- On a small CNC lathe, a leadscrew drives the saddle through a fixed nut inside it. This second nut sits on the same screw, against the saddle's front face, and removes the play between screw and saddle.
- Screw: 1/4-20, left hand, 1.27 mm a turn. It passes the saddle's face in a 7 mm hole.
- Lock: a toothed wheel of module 0.4 with 23 teeth, clamped to the same face 9.2 mm from the screw's axis. It must hold the setting.
- Feeding toward the work presses this nut against the saddle: 150 N of drilling thrust plus friction, up to the drive's 390 N.
- Room: 5.65 mm from the saddle's face to a turning nut, with the saddle at its stop.
- The owner resets it by hand as the threads wear. 200 a year.

The nut has to turn for setting and then stay put, so its rim is itself a gear. With 23 teeth of module 0.4 it meshes with the lock wheel at 9.2 mm. The wheel turns along until it is clamped, so the nut can be locked at any angle.

Brass runs well on a steel screw. The blank is turned, hobbed and tapped left hand.

At 5.1 mm thick it holds four turns of thread and leaves 0.55 mm to the turning nut. Four turns offer about 45 mm² of flank, so 390 N presses them with 9 MPa. Against the saddle, the ring between the 7 mm hole and the 8.2 mm tooth root carries 27 MPa, even with the teeth not counted. The wall under the teeth is only 0.9 mm, which is the price of so small a wheel.

The part in build123d (millimetres):

```python
"""Z backlash nut."""

import math
from build123d import *

THREAD = {"2-56": (2.18, 0.454, 1.75), "5-40": (3.18, 0.635, 2.55), "6-32": (3.51, 0.794, 2.7), "8-32": (4.17, 0.794, 3.4),
          "10-32": (4.83, 0.794, 4.05), "1/4-20": (6.35, 1.27, 5.1), "3/8-24": (9.53, 1.058, 8.5), "3/4-16": (19.05, 1.588, 17.5)}
LEAD_D, LEAD = THREAD["1/4-20"][:2]
STAR_MODULE = 0.4
STAR_TEETH = 23
STAR_T = 5.1
STAR_PLAY = 0.06
bore = LEAD_D

pitch = STAR_MODULE * STAR_TEETH / 2
base, root, tip = pitch * math.cos(math.radians(20)), pitch - 1.25 * STAR_MODULE, pitch + STAR_MODULE
involute = lambda r: math.sqrt(max(r / base, 1) ** 2 - 1) - math.acos(min(base / r, 1))
half = lambda r: (math.pi * STAR_MODULE / 2 - STAR_PLAY) / (2 * pitch) + involute(pitch) - involute(r)
flank = [(r * math.cos(half(r)), r * math.sin(half(r))) for r in (root - 0.1, base, pitch, tip)]
other = [(x, -y) for x, y in flank]
with BuildSketch(mode=Mode.PRIVATE) as tooth:
    with BuildLine():
        ThreePointArc(*flank[1:])
        Line(flank[3], other[3])
        ThreePointArc(*other[1:])
        Polyline(other[1], other[0], flank[0], flank[1])
    make_face()
with BuildPart() as wheel:
    with BuildSketch():
        Circle(root)
        with PolarLocations(0, STAR_TEETH):
            add(tooth.sketch)
        Circle(bore / 2, mode=Mode.SUBTRACT)
    extrude(amount=STAR_T)

result = wheel.part
```
